- The moving tube of a camera mast: it rises 300 mm and carries a sensor pod and camera head of about 6 kg.
- Datum: its lower end, z up.
- Below: a slider with a square spigot, 22 high, milled 0.15 mm under the bore as measured on each lot of tube (44.3 mm in a nominal one); M4 threads front and rear at z 11, 13 mm either side of the middle.
- Above: a plug, 44 mm square and 20 long, whose shoulder sits at z 588; M4 threads 11 mm below that, placed alike.
- Outside: plastic pads and a foam wiper run on a 50.8 mm square.
- Inside: a lead screw, two leads, and two screw heads that reach 21.8 mm from the axis.
- One lead leaves forwards at z 548 through a 12 mm grommet.
- Load: 50 N sideways at the lenses, 518 mm above the upper pads when raised.
- Outdoors, 100 a year.

The pads need a 50.8 mm square, and the screw heads inside need 43.6 mm. Stock 6063-T6 tube with a 3.175 mm wall leaves a bore of 44.45, so it passes them with 0.4 mm to spare on each side. A square tube also can't turn in its guides, which keeps the cameras pointing where they should.

The push bends it with 50 x 0.518 = 26 N m, or 2.9 MPa. The lenses move about 0.2 mm from the tube's own bending, so there is no reason for a heavier section.

It is sawn to 588 mm and drilled in a jig. Four 4.5 mm holes near each end take the M4 screws, and one 12 mm hole in the front face takes the grommet. Nothing else breaks the surface that the pads run on.

CAD program (OpenSCAD, mm):

```openscad
// Inner tube. Its lower end, the brief's datum, lies at z = 160 here; x points forward.

$fn = 96;

GROMMET = 12;
INNER_TUBE = 50.8;
TUBE_WALL = 3.175;
TUBE_R = 4;
INNER_Z = [160, 748];
TUBE_SCREW_IN = 11;
TUBE_SCREW_Y = 13;
POD_SONAR_Z = 716;
CLEAR_M4 = 4.5;
INNER_BORE = INNER_TUBE - 2 * TUBE_WALL;
eps = 0.01;

// A hole that goes down from its place.
module bore(d, depth) {
    translate([0, 0, -depth - eps])
        cylinder(d = d, h = depth + 2 * eps);
}

module square_bar(side, z, radius = TUBE_R) {
    translate([0, 0, z[0]])
        linear_extrude(z[1] - z[0])
            offset(r = radius)
                square(side - 2 * radius, center = true);
}

// Places on the front (1) and rear (-1) faces of a square tube; their z points outward.
module on_faces(side, z, across, faces = [1, -1]) {
    for (s = faces, y = across)
        translate([s * side / 2, y, z])
            rotate([0, s * 90, 0])
                children();
}

module tube_screws(side, z) {
    on_faces(side, z, [-TUBE_SCREW_Y, TUBE_SCREW_Y])
        bore(CLEAR_M4, TUBE_WALL);
}

difference() {
    square_bar(INNER_TUBE, INNER_Z);
    square_bar(INNER_BORE, [INNER_Z[0] - eps, INNER_Z[1] + eps], TUBE_R - TUBE_WALL);
    tube_screws(INNER_TUBE, INNER_Z[0] + TUBE_SCREW_IN);
    tube_screws(INNER_TUBE, INNER_Z[1] - TUBE_SCREW_IN);
    on_faces(INNER_TUBE, POD_SONAR_Z - 8, [0], [1])
        bore(GROMMET, TUBE_WALL);  // the pod's lead
}
```
